The shin tube of a leg prosthesis stands in a thin, split steel collar, and something has to squeeze that collar shut. That is your part.

Datum is the shoulder at the collar's foot, 34 mm in diameter. From there the collar rises 25 mm, with an outside diameter of 32.92 mm and a bore of 30.05 mm. It has one slit, 2.5 mm wide. The tube inside is 30 mm in diameter.

The tube rests on a floor, so you needn't carry body weight, but it must not turn under 40 Nm. Count on a friction coefficient of 0.15, and leave plenty for the collar's own stiffness. The fitter opens and closes it with a hexagon key at each alignment. It sees sweat and rain. 400 a year.

Holding 40 Nm on a 15 mm radius at a friction of 0.15 takes a band tension of 40 / (2π x 0.015 x 0.15) = 2.8 kN. An M5 screw of class 12.9 at 10 Nm gives about 10 kN, which leaves the margin asked for.

The ring is 12.5 mm high with a 2.5 mm wall, so 10 kN pulls it with 320 MPa. That would stretch 6061, hence 7075-T6, milled from plate. Bare, it would pit in sweat against the steel collar, and the screw would rust, so the band is anodised and sealed, and the screw zinc-flake coated, since electroplating could make so hard a screw brittle. The thread is tapped to 6G, which leaves room for both coats. Frequent opening wears the screw's coat, so the fitter replaces a screw that shows rust.

The bore is 33 mm, so the band slips over the collar by hand. Its slit is 2.5 mm wide, like the collar's. The screw crosses a 23 mm wide lug 20 mm from the axis, close to the ring to keep the lug's bending low. One half has a 5.3 mm clearance hole and a flat seat for the head, the other about 10 mm of thread. Fillets of 3.2 mm lead the lug into the ring.

The head's seat is 9 mm across and lies 11 mm from the slit's middle. At 8 mm, in a 17 mm lug, it would cut through the fillet into the ring and leave 0.9 mm of its 2.5 mm wall. About 27 mm² of section would remain there, which 10 kN pulls with 370 MPa before any bending. At 11 mm the seat only trims the fillet, and the ring keeps its whole wall. The lug therefore reaches 11.5 mm to each side of the slit's middle, and the screw is 20 mm long: it fills nearly 8 mm of the thread, and its tip stays inside the lug.

The part in CadQuery (millimetres):

```python
"""Clamp band."""

import cadquery as cq

COLLAR_D = 33
CLAMP_SLIT = 2.5
BAND_H = 12.5
BAND_D = 38
BAND_SCREW_X, BAND_LUG_R, BAND_LUG_W, BAND_FILLET, BAND_CORNER = 20, 5, 23, 3.2, 4.5
BAND_THREAD = 5  # tapped to 6G, as band and screw are coated
BAND_HOLE = 5.3
BAND_SEAT_D = 9
BAND_SEAT = 11  # from the slit's middle; any nearer, the head's seat would cut into the ring

lug = cq.Workplane("XY").box(BAND_SCREW_X + BAND_LUG_R, BAND_LUG_W, BAND_H, centered=(False, True, False))
band = (
    cq.Workplane("XY")
    .circle(BAND_D / 2)
    .extrude(BAND_H)
    .union(lug)
    .edges("|Z")
    .edges("<X")
    .fillet(BAND_FILLET)
    .edges("|Y and >X")
    .fillet(BAND_CORNER)
)
band = band.cut(cq.Workplane("XY").circle(COLLAR_D / 2).extrude(BAND_H))
band = band.cut(cq.Workplane("XY").box(BAND_D, CLAMP_SLIT, BAND_H, centered=(False, True, False)))

# side view at the pinch screw; its normal points to -y
screw = cq.Workplane("XZ", origin=(BAND_SCREW_X, 0, BAND_H / 2))
thread = screw.circle(BAND_THREAD / 2).extrude(BAND_D / 2)
hole = screw.circle(BAND_HOLE / 2).extrude(-BAND_SEAT)
seat = screw.workplane(offset=-BAND_SEAT).circle(BAND_SEAT_D / 2).extrude(BAND_SEAT - BAND_D / 2)

result = band.cut(thread).cut(hole).cut(seat)
```
